This piece covers the centre of a survey drone's wing where it crosses the body. Datum: x from the centre line, y aft, z up from the floor.

- Fills y 118 to 219 between two removable covers, which butt against it.
- Meets the wing at x ±140. The wing's upper surface there is at about z 479, 476 and 469 at y 118, 178 and 219, and its lower surface at about 430, 433 and 436.
- Meets the body's side panels at z 400. The body is 109 mm in half width at z 312 at the front seam and 108 mm at the rear one, with its crown at about z 499.
- A 30 mm spar tube passes through both ends at y 178, z 454, and is bonded there.
- Gears and plates inside reach z 479 and go in from below.
- Leaked hydrogen must escape at the top.
- Carries air loads only; stay below z 550.
- 40 a year, used at 0 to 40 °C.

The body's crown stands 20 to 31 mm above the wing's upper surface, so the skin has to arch over it and blend back to the wing's section at each end. That double curve, with ribs and flanges inside, suits sintered PA12: forty a year justify no mould, and the open underside lets the powder out and the wing's machinery in.

The saddle's wall is 1.2 mm at the crown and thins to about 0.9 mm on the arch's steep sides; the body's shoulders below the wing are 1.0 mm. That is enough for air loads: even a flat 0.9 mm skin, 97 mm between the flanges and hinged at them, would see only 0.75 x 0.001 x (97 / 0.9)² = 8.7 MPa under 1 kPa of suction, and PA12 bears some 45 MPa. Both edges that meet the covers would be limp at that thickness, so each has a flange 2 mm thick that reaches 6 mm in from the outside, or about 4.5 mm square to the skin on the arch's steep sides. The ends at x ±140 are closed by 3 mm ribs. Their 30.3 mm holes leave 0.15 mm all round for the spar's glue.

Hydrogen gathers at the highest point, so three slots of 22 x 2 mm go through the crown at y 126. They are narrow, to keep the surface nearly whole.

The part in build123d (millimetres):

```python
"""Saddle middle."""

import functools
import math
from bisect import bisect
from build123d import *

GLUE = 0.15  # bond line
WAIST, DRAFT = 312, 3  # where belly and hatch part, and how the sides lean in above it
POD = [
    (-964, 4, 283, 289, 286, 2.1, 2.2, DRAFT),
    (-959, 22, 272, 293, 285, 2.1, 2.2, DRAFT),
    (-944, 44, 258, 298, 285, 2.1, 2.2, DRAFT),
    (-919, 62, 242, 307, 288, 2.1, 2.2, DRAFT),
    (-885, 72, 230, 320, 299, 2.1, 2.2, DRAFT),
    (-850, 78, 221, 336, WAIST, 2.1, 2.2, DRAFT),
    (-800, 86, 214, 361, WAIST, 2.1, 2.2, DRAFT),
    (-700, 99, 211, 405, WAIST, 2.1, 2.2, DRAFT),
    (-550, 107, 214, 452, WAIST, 2.2, 2.2, DRAFT),
    (-400, 110, 217, 475, WAIST, 2.3, 2.2, DRAFT),
    (-200, 110, 222, 492, WAIST, 2.4, 2.1, DRAFT),
    (0, 110, 228, 498, WAIST, 2.5, 2.0, DRAFT),
    (200, 108, 234, 500, WAIST, 2.5, 2.0, DRAFT),
    (300, 106, 240, 500, WAIST, 2.5, 2.0, DRAFT),
    (378, 103, 256, 500, WAIST, 2.5, 2.0, DRAFT),
    (410, 100, 273, 499, 332, 2.5, 2.0, DRAFT),
    (440, 92, 297, 496, 362, 2.4, 2.0, DRAFT),
    (465, 78, 321, 487, 388, 2.3, 2.0, DRAFT),
    (480, 63, 338, 470, 399, 2.2, 2.0, DRAFT),
    (488, 54, 347, 456, 401, 2.1, 2.0, DRAFT),
]
POD_WALL = 1.0
HATCH_SEAM = -15
END_SEAM = 378
SHOULDER_SEAM, SADDLE_SEAMS, FLANGE = 400, (118, 219), (6, 2)  # the printer's room sets these seams
CROWN_VENT, CROWN_VENT_XS, CROWN_VENT_YS = (22, 2), (-27, 0, 27), (126, 345)  # stray hydrogen leaves here, at the top of the pod
WING_FOIL = [(0, 0, 0), (0.5, 1.3, -1), (2, 2.8, -2), (5, 4.6, -2.9), (10, 6.6, -3.6), (18, 8.6, -4), (28, 9.9, -4), (40, 10.2, -3.6),
             (52, 9.5, -3.1), (64, 7.8, -2.4), (76, 5.3, -1.6), (88, 2.65, -0.8), (100, 0, 0)]
SKIN = 0.9
CHORD_Z, ROOT_LEAD, ROOT_TRAIL = 444, -8, 331
ROOT_X = 140
SADDLE_SHARE = [(-30, 0.91), (0, 1), (30, 0.91), (50, 0.75), (70, 0.5), (85, 0.29), (100, 0.12), (120, 0.02), (ROOT_X, 0)]
SADDLE_RISE = [(0, 64, 64), (2, 59, 62), (10, 52, 38), (28, 45, 0), (52, 42, 0), (76, 47, 0), (100, 59, 0)]
SADDLE_TAIL = 45  # its reach behind the trailing edge
SPAR_Y = 178
SPAR_Z = 454
SPAR_D = 30
SADDLE_WALL = 1.2
SADDLE_RIB = 3
C = Align.CENTER
HIGH = Align.MAX
DOWN = (C, C, HIGH)
CUT, KEEP = Mode.SUBTRACT, Mode.INTERSECT


def tan(degrees):
    return math.tan(math.radians(degrees))


def polar(radius, degrees):
    return radius * math.cos(math.radians(degrees)), radius * math.sin(math.radians(degrees))


def steps(start, end, count):
    return [start + (end - start) * k / count for k in range(count + 1)]


def between(rows, where):
    """A table's columns at any value of its first one, on curves that never overshoot the rows."""
    k = min(max(bisect([r[0] for r in rows], where) - 1, 0), len(rows) - 2)
    width = rows[k + 1][0] - rows[k][0]
    t = (where - rows[k][0]) / width

    def slope(i, column):
        near = [(b[column] - a[column]) / (b[0] - a[0]) for a, b in zip(rows[max(i - 1, 0):i + 1], rows[max(i - 1, 0) + 1:i + 2])]
        return 2 * near[0] * near[-1] / (near[0] + near[-1]) if near[0] * near[-1] > 0 else 0

    return [(1 + 2 * t) * (1 - t) ** 2 * rows[k][c] + t * (1 - t) ** 2 * width * slope(k, c) + t * t * (3 - 2 * t) * rows[k + 1][c] + t * t * (t - 1) * width * slope(k + 1, c)
            for c in range(1, len(rows[0]))]


def at(point, way=(0, 0, 1), side=None):
    """A place whose z points along way, and its x along side."""
    return Plane(origin=point, x_dir=side, z_dir=way).location


def mirrored(place):
    """The same place on the right of the aircraft."""
    p = Plane(place)
    return at((-p.origin.X, p.origin.Y, p.origin.Z), (-p.z_dir.X, p.z_dir.Y, p.z_dir.Z), (p.x_dir.X, -p.x_dir.Y, -p.x_dir.Z))


def pair(*places):
    return [*places, *map(mirrored, places)]


def closed(*parts):
    """A wire through edges and points, joined by straight lines."""
    ends = [(p @ 0, p @ 1) if isinstance(p, Edge) else (Vector(p), Vector(p)) for p in parts]
    edges = []
    for part, (_, end), (start, _) in zip(parts, ends, ends[1:] + ends[:1]):
        edges += [part] * isinstance(part, Edge) + ([Edge.make_line(end, start)] if (end - start).length > 1e-6 else [])
    return Wire(edges)


def curve(points, first, last):
    return Edge.make_spline(points, [first, last], parameters=list(range(len(points))), scale=False)


def half_oval(y, half, rise, mid, fullness, way=1, draft=0):
    """Half a section across y, from its widest line at x = way * half over the crown to the other side."""
    points, lean = [], rise * tan(draft)
    for angle in steps(0, 180, 12):
        c, s = polar(1, angle)
        r = (abs(c) ** fullness + abs(s) ** fullness) ** (-1 / fullness)
        points.append(Vector(way * (half - lean * r * s) * r * c, y, mid + rise * r * s))
    return curve(points, *(Vector(-way * lean, 0, end * rise) * math.pi / 12 for end in (1, -1)))


def inset(rows, y, wall):
    """Half width, bottom and top of a body's section, a wall's thickness inside its skin."""
    row, before, after = (between(rows, y + d) for d in (0, -0.5, 0.5))
    return [row[i] + way * wall * math.hypot(1, after[i] - before[i]) for i, way in enumerate((-1, 1, -1))] + row[3:]


def oval(y, half, bottom, top, mid=None, above=2, below=2, draft=0):
    mid = (bottom + top) / 2 if mid is None else mid
    return closed(half_oval(y, half, top - mid, mid, above, 1, draft), half_oval(y, half, bottom - mid, mid, below, -1))


def pod_arc(y, upper, wall=0, way=1):
    half, bottom, top, _, above, below, draft = inset(POD, y, wall)
    return half_oval(y, half, (top if upper else bottom) - WAIST, WAIST, above if upper else below, way, draft * upper)


def pod_stations(start, end):
    return steps(start, end, max(round((end - start) / 40), 3))


def pod_section(y, upper, wall, skirt):
    arc, drop, flare = pod_arc(y, upper, wall), Vector(0, 0, -skirt if upper else skirt), Vector(skirt * tan(DRAFT), 0, 0)
    return closed(arc, arc @ 1 + drop - flare, arc @ 0 + drop + flare) if skirt else closed(arc)


def pod_half(upper, start, end, wall=0, skirt=0):
    """The pod above or below its waist, carried on past it by a straight skirt."""
    return Solid.make_loft([pod_section(y, upper, wall, skirt) for y in pod_stations(start, end)])


def foil_sides(table, lead, trail, grow, short=0):
    """Upper and lower side as (y, z), nose to tail: grow outside the skin's inner face, and ending short of the trailing edge."""
    chord, sides = trail - lead - 2 * SKIN, []
    last = 100 - 100 * max(short - SKIN, 0) / chord
    rooted = [(math.sqrt(r[0]), *r[1:]) for r in table]
    stations = [s if s <= 40 else 40 + (s - 40) * (last - 40) / 60 for s, _, _ in table]
    for column, way in ((0, 1), (1, -1)):
        def spot(s):
            return Vector(lead + SKIN + chord * s / 100, chord * between(rooted, math.sqrt(s))[column] / 100)

        along = [Vector(0, way)] + [(spot(s + 0.05) - spot(s - 0.05)).normalized() for s in stations[1:]]
        points = [spot(s) + Vector(-t.Y, t.X) * way * grow for s, t in zip(stations, along)]
        if grow > 0 and not short:
            points[-1] += along[-1] * (trail - points[-1].X)
        sides.append([(p.X, p.Y) for p in points])
    return sides


def foil_edge(x, side, backward=False):
    points = [Vector(x, y, z) for y, z in side]
    nose, tail = Vector(0, 0, points[1].Z - points[0].Z), points[-1] - points[-2]
    return curve(points[::-1], -tail, -nose) if backward else curve(points, nose, tail)


def foil_wire(x, sides):
    return closed(foil_edge(x, sides[0]), foil_edge(x, sides[1], True))


def saddle_sides(x, grow, hollow=False):
    share = between(SADDLE_SHARE, abs(x))[0]
    trail = ROOT_TRAIL + SADDLE_TAIL * between([(0, 0), (0.1, 0.05), (0.5, 0.9), (1, 1)], share)[0]
    sides = foil_sides(WING_FOIL, ROOT_LEAD, trail, grow, hollow * (6 + 24 * (1 - share) ** 4))
    return [[(y, CHORD_Z + z + share * between(SADDLE_RISE, max(100 * (y - side[0][0]) / (trail - ROOT_LEAD), 0))[k]) for y, z in side] for k, side in enumerate(sides)]


def saddle(reach, grow, hollow=False):
    """The wing's centre, which arches over the pod."""
    return Solid.make_loft([foil_wire(x, saddle_sides(x, grow, hollow)) for x in steps(-reach, reach, 20)])


def bore(places, diameter, depth, mode=CUT):
    """Holes, or with Mode.ADD bosses, down the z of each place."""
    with Locations(*places):
        Cylinder(diameter / 2, depth, align=DOWN, mode=mode)


OUTBOARD = (1, 0, 0)
AFT = (0, 1, 0)
DOWNWARD = (0, 0, -1)


def along_x(x, y=0, z=0):
    """A place whose z points outboard and whose y points aft."""
    return at((x, y, z), OUTBOARD, DOWNWARD)


def slab(axis, start, end):
    """All that lies between two planes across x (0), y (1) or z (2)."""
    corner, size = [-2000] * 3, [4000] * 3
    corner[axis], size[axis] = start, end - start
    return Solid.make_box(*size, Plane(corner))


def portion(part, *zones):
    with BuildPart() as piece:
        add(part)
        for zone in zones:
            add(zone, mode=KEEP)
    return piece.part


@functools.cache
def wing_centre():
    """The pod's shoulder, the saddle and both wing roots, open underneath; its middle has a flange at each seam."""
    seams = [slab(1, y, y + FLANGE[1]) for y in (SADDLE_SEAMS[0], SADDLE_SEAMS[1] - FLANGE[1])]
    with BuildPart() as piece:
        add(pod_half(True, HATCH_SEAM, END_SEAM))
        add(saddle(ROOT_X, SKIN))
        add(slab(2, SHOULDER_SEAM, 600), mode=KEEP)
        add(pod_half(True, HATCH_SEAM - 1, END_SEAM + 1, POD_WALL, 2).cut(*seams), mode=CUT)
        add(saddle(ROOT_X - SADDLE_RIB, SKIN - SADDLE_WALL, True).cut(*seams), mode=CUT)
        for y in SADDLE_SEAMS:
            inner = [(x, *(between(side, y)[0] for side in saddle_sides(x, SKIN - FLANGE[0]))) for x in steps(FLANGE[0] - ROOT_X, ROOT_X - FLANGE[0], 20)]
            window = closed(*(Edge.make_spline([(row[0], y - 3, row[k]) for row in inner[::way]]) for k, way in ((1, 1), (2, -1))))
            for outline in (window, oval(y - 3, *inset(POD, y, FLANGE[0]))):
                extrude(Face(outline), 6, dir=AFT, mode=CUT)
        bore(pair(along_x(ROOT_X + 1, SPAR_Y, SPAR_Z)), SPAR_D + 2 * GLUE, SADDLE_RIB + 1.5)
        with BuildSketch(Plane.XY.offset(480)):
            with Locations(*[(x, y) for x in CROWN_VENT_XS for y in CROWN_VENT_YS]):
                SlotOverall(*CROWN_VENT)
        extrude(amount=60, mode=CUT)
    return piece.part


result = portion(wing_centre(), slab(1, *SADDLE_SEAMS))
```
